Free play in a clutch cable is set by winding this hollow screw in and out of a lever bracket by hand. The bracket's nose has an M8 × 1.25 thread, 19 mm long from its outer face; nothing may stick out at the far end, where the lever moves. A 4 mm lock ring runs on the screw against the outer face, and needs 1.5 mm of room to back off at the working setting. From there the screw must wind out at least 7 mm. It receives the sheath's 8 mm ferrule, which pushes toward the nose with up to 1,400 N. The 2 mm wire is laid in from the side and leans up to 18 degrees where it leaves the far end. Outdoor use, 100,000 a year.

Everything but the wire slit is round, so I turn the screw from free-cutting steel, slit it last and zinc plate it. The shank is 22.5 mm long. Wound fully in against the ring it reaches 18.5 mm into the nose, 0.5 mm short of the far end. At the working setting 17 mm are engaged, and 9 mm after winding out 8.

An 8.2 mm socket, 7.5 mm deep, takes the ferrule. The 10 mm head leaves 0.9 mm of wall round it, and a straight knurl for the fingers. The thread relief is 6.2 mm across; with the 3 mm wire passage and slit removed, about 17.7 mm² carry 1,400 N, or 79 MPa on average.

The far end has a bell mouth of 10 mm radius over 4 mm. It opens to 24 degrees, so the leaning wire bends over a curve and not an edge.

The part in CadQuery (millimetres):

```python
"""Adjuster. Axis z, head above z = 0, slit toward +x."""

from math import cos, pi, radians, sin, sqrt, tan
import cadquery as cq

SLIT = 3  # passes a 2 mm wire
ADJ_D = 8
ADJ_L = 22.5
ADJ_HEAD_D, ADJ_HEAD_L, ADJ_TEETH = 10, 10.5, 30
SOCKET_D, SOCKET_L = 8.2, 7.5  # takes the standard 8 mm ferrule of the cable's sheath
WIRE_D, RELIEF_D, RELIEF_L = 3, 6.2, 2  # wire passage and thread relief
BELL_R, BELL_L = 10, 4  # bell mouth: it opens further than the pulled wire leans, so the wire meets no edge
KNURL_DEEP, BREAK = 0.2, 0.4
BELL_D = WIRE_D + 2 * (BELL_R - sqrt(BELL_R ** 2 - BELL_L ** 2))
POINT = tan(radians(31))  # of a 118 degree drill


def knurl(d, teeth):
    """The corners of a straight knurl."""
    radii = [d / 2 - KNURL_DEEP, d / 2] * teeth
    return [(r * cos(pi * k / teeth), r * sin(pi * k / teeth)) for k, r in enumerate(radii)]


head, shank, relief, end = ADJ_HEAD_D / 2, ADJ_D / 2, RELIEF_D / 2, ADJ_HEAD_L
floor = end - SOCKET_L
wall = [(BELL_D / 2, -ADJ_L), (relief, -ADJ_L), (shank, shank - relief - ADJ_L), (shank, -RELIEF_L), (relief, -RELIEF_L),
        (relief, 0), (head - BREAK, 0), (head, BREAK), (head, end - BREAK), (head - BREAK, end), (SOCKET_D / 2, end),
        (SOCKET_D / 2, floor), (WIRE_D / 2, floor - (SOCKET_D - WIRE_D) / 2 * POINT)]
knurled = cq.Workplane("XY").polyline(knurl(ADJ_HEAD_D, ADJ_TEETH)).close().extrude(ADJ_L, both=True)
slit = cq.Workplane("XY").box(ADJ_HEAD_D, SLIT, 3 * ADJ_L, centered=(False, True, True))

adjuster = (
    cq.Workplane("XZ")
    .polyline(wall)
    .lineTo(WIRE_D / 2, BELL_L - ADJ_L)
    .tangentArcPoint((BELL_D / 2, -ADJ_L), relative=False)
    .close()
    .revolve(360, (0, 0, 0), (0, 1, 0))
    .intersect(knurled)
    .cut(slit)
)

result = adjuster
```
